This housing holds four socket contacts at one end of a floor-laid leak sensing cable, and a captive ring pulls it into a receptacle with up to 320 N. Forward from the stop of the rear clamp shell (5/8-24 UNEF, threaded 10.4 mm deep): the ring's 17.6 mm lip lies at 0.3 to 2.3 mm, its bore is 19.6 mm, and its two opposite 50° lugs, 16.2 mm across tips, come on from the rear; the receptacle's mouth stops at 4.9 mm, its 12.8 mm bore 14.3 mm deep, with 1.1 mm keys at 90°, 190° and 350°, 2.4, 1.4 and 1.4 mm wide. The contacts stand on a 6.4 mm circle from 45°, fronts at 17.8 mm, tubes 2.63 mm across corners, with lances opening to 3.4 mm at 4.3 mm and 3.25 mm stop ears at −1.8 mm; 20,000 a year, V-0, 0 to 60 °C.

The housing must guide, latch and pull, so I make it one injection moulding in PA6-GF30 V-0.

- **Nose:** 12.6 mm at its root, tapering with 0.6° of draft, and 14.1 mm long. That leaves 0.2 mm before the bore's floor, so the receptacle stops on the collar. The keyways have 0.15 mm of play a side.
- **Collar:** 19.2 mm across and 2.4 mm thick, in front of a 17.2 mm journal. The ring's lip pulls on its back. Two 58° notches let the 50° lugs pass from the rear.
- **Cavities:** 3.4 mm round, narrowing to a 2.68 mm guide. The lances latch on its front shoulder and the ears stop on the cone behind, at any roll, with 0.2 mm of play each way. Core pins from both ends can form this.
- **Wall control:** four blind cores lie between the cavities.
- **Gate:** it sits on a 0.4 mm flat of the collar, so its scar clears the ring.

CAD program (CadQuery, mm):

```python
"""Plug housing."""

import math
import cadquery as cq

DRAFT = 0.6
SLOPE = math.tan(math.radians(DRAFT))
REAR_D, REAR_PITCH, REAR_PITCH_D, REAR_ROOT, REAR_PLAY = 15.875, 25.4 / 24, 15.19, 14.4, 0.08  # 5/8-24 UNEF; drawn in full, as the moulds form it
REAR_RELIEF = 2
REAR_L = 8.7
NOSE_D = 12.6
NOSE_END = 19
NOSE_RECESS = 1
RECESS_W = 8.6
JOURNAL_D, COLLAR_D, COLLAR_FROM, COLLAR_TO, GATE_FLAT = 17.2, 19.2, 2.5, 4.9, 0.4  # the ring turns on these, and the receptacle bottoms on the collar
KEYS, KEY_H, KEY_PLAY = ((90, 2.4), (190, 1.4), (350, 1.4)), 1.1, 0.15  # angle and width; no two lie opposite
CONTACT_R, CAVITY_D, GUIDE_D = 3.2, 3.4, 2.68  # round cavities, narrowed to a guide that the split tubes can yield to; a tube of 3.2 x 2.65 frees a contact from the front
CORING_FROM, CORING_TO, CORING_W, CORING_R, CORING_FLOOR = 4.6, 5.6, 1.8, 0.6, 1.5
LUG_ARC = 50
BOX = 2.3
SLIT = 0.2
BAND = 1.3
ROOT = 0.5
LANCE_L = 5.7
GUIDE_L = 5.6
LANCE_END = -BAND - ROOT - LANCE_L
TUBE_END = LANCE_END - SLIT - GUIDE_L
EARS_Z = TUBE_END - 0.3
HOOD_L = 6
END_PLAY = 0.2  # before and behind each contact, so that its lances always click
SOCKET_Z = NOSE_END - NOSE_RECESS - END_PLAY - HOOD_L


def drafted_bar(length, width, radius, z0, z1, grow=-1):
    """A bar with round corners along z, which narrows (or grows) by the draft from z0 to z1."""
    sections = []
    for z in (z0, z1):
        more = grow * abs(z - z0) * SLOPE
        section = cq.Sketch().rect(length + 2 * more, width + 2 * more).vertices().fillet(radius + more)
        sections.append(section.moved(cq.Location(cq.Vector(0, 0, z))))
    return cq.Workplane("XY").placeSketch(*sections).loft()


def rear_groove():
    """One turn of the rear thread's groove."""
    z = -REAR_L - 0.2
    (r0, w0), (r1, w1) = [
        (r, (REAR_PITCH + REAR_PLAY) / 4 + (r - REAR_PITCH_D / 2) * math.tan(math.radians(30)))
        for r in (REAR_ROOT / 2 + 0.1, REAR_D / 2 + 0.03)
    ]
    helix = cq.Wire.makeHelix(REAR_PITCH, REAR_PITCH, r0, center=cq.Vector(0, 0, z))
    return (
        cq.Workplane("XZ")
        .polyline([(r0, z - w0), (r1, z - w1), (r1, z + w1), (r0, z + w0)])
        .close()
        .sweep(helix, isFrenet=True)
    )


def cavities(z, face):
    """Four round cavities for contacts at z. The lances latch before the guide at any roll, and the ears stop on the cone behind it."""
    r, guide, shoulder = CAVITY_D / 2, GUIDE_D / 2, z + LANCE_END - END_PLAY
    cone = z + EARS_Z + END_PLAY + math.hypot(BOX / 2, BOX / 2) - guide
    front, rear = (r + depth * SLOPE for depth in (face - shoulder, cone + REAR_L))
    cavity = (
        cq.Workplane("XZ")
        .polyline([(0, -REAR_L), (rear, -REAR_L), (r, cone - (r - guide)), (guide, cone),
                   (guide, shoulder), (r, shoulder), (front, face), (0, face)])
        .close()
        .revolve(360, (0, 0, 0), (0, 1, 0))
        .translate((CONTACT_R, 0, 0))
    )
    return [cavity.rotate((0, 0, 0), (0, 0, 1), 45 + 90 * k) for k in range(4)]


def corings(to):
    """Blind three-cornered holes from the rear, between the cavities, which keep the walls even."""
    sections = []
    for z in (-REAR_L, to - CORING_FLOOR):
        triangle = cq.Wire.makePolygon(
            [cq.Vector(CORING_FROM, 0, z), cq.Vector(CORING_TO, -CORING_W / 2, z), cq.Vector(CORING_TO, CORING_W / 2, z)],
            close=True,
        )
        sections.append(triangle.offset2D(CORING_R - (z + REAR_L) * SLOPE, "arc")[0])
    core = cq.Workplane(obj=cq.Solid.makeLoft(sections))
    return [core.rotate((0, 0, 0), (0, 0, 1), 90 * k) for k in range(4)]


def keys(z0, z1, play=0.0):
    """Polarising keys, which narrow from z0 to z1."""
    return [
        drafted_bar(2 * (KEY_H + play), width + 2 * play, 0.3, z0, z1)
        .translate((NOSE_D / 2, 0, 0))
        .rotate((0, 0, 0), (0, 0, 1), angle)
        for angle, width in KEYS
    ]


def rear_end():
    """Corners of a housing's rear face, thread and relief, up to the shoulder that the shell tightens on."""
    root, crest = REAR_ROOT / 2, (REAR_D - REAR_PLAY) / 2
    return [(0, -REAR_L), (root, -REAR_L), (crest, 0.5 - REAR_L), (crest, -REAR_RELIEF), (root, 0.5 - REAR_RELIEF), (root, 0)]


tip = NOSE_D / 2 - (NOSE_END - COLLAR_TO) * SLOPE
plug = (
    cq.Workplane("XZ")
    .polyline([*rear_end(), (JOURNAL_D / 2, 0), (JOURNAL_D / 2, COLLAR_FROM), (COLLAR_D / 2, COLLAR_FROM),
               (COLLAR_D / 2, COLLAR_TO), (NOSE_D / 2, COLLAR_TO), (tip, NOSE_END), (0, NOSE_END)])
    .close()
    .revolve(360, (0, 0, 0), (0, 1, 0))
)
# the nose's root and tip
plug = plug.edges().filter(lambda e: e.geomType() == "CIRCLE" and e.radius() < NOSE_D / 2 + 0.01).fillet(0.3)
plug = plug.cut(drafted_bar(RECESS_W, RECESS_W, 2, NOSE_END - NOSE_RECESS, NOSE_END, grow=1))

# notches that the ring's lugs pass
notch = (
    cq.Workplane("XZ")
    .polyline([(REAR_D / 2, 0), (COLLAR_D, 0), (COLLAR_D, COLLAR_TO), (REAR_D / 2, COLLAR_TO)])
    .close()
    .revolve(LUG_ARC + 8, (0, 0, 0), (0, 1, 0))
)
for angle in (0, 180):
    plug = plug.cut(notch.rotate((0, 0, 0), (0, 0, 1), angle - (LUG_ARC + 8) / 2))

# a flat keeps the gate's scar clear of the ring
plug = plug.cut(
    cq.Workplane("XY").box(COLLAR_D, 2 * GATE_FLAT, 2 * COLLAR_TO).translate((0, COLLAR_D / 2, COLLAR_FROM))
)

for tool in (
    *keys(NOSE_END, COLLAR_TO, KEY_PLAY),
    *cavities(SOCKET_Z, NOSE_END - NOSE_RECESS),
    *corings(COLLAR_TO),
):
    plug = plug.cut(tool)

groove = rear_groove()
for k in range(7):
    plug = plug.cut(groove.translate((0, 0, k * REAR_PITCH)))

result = plug
```
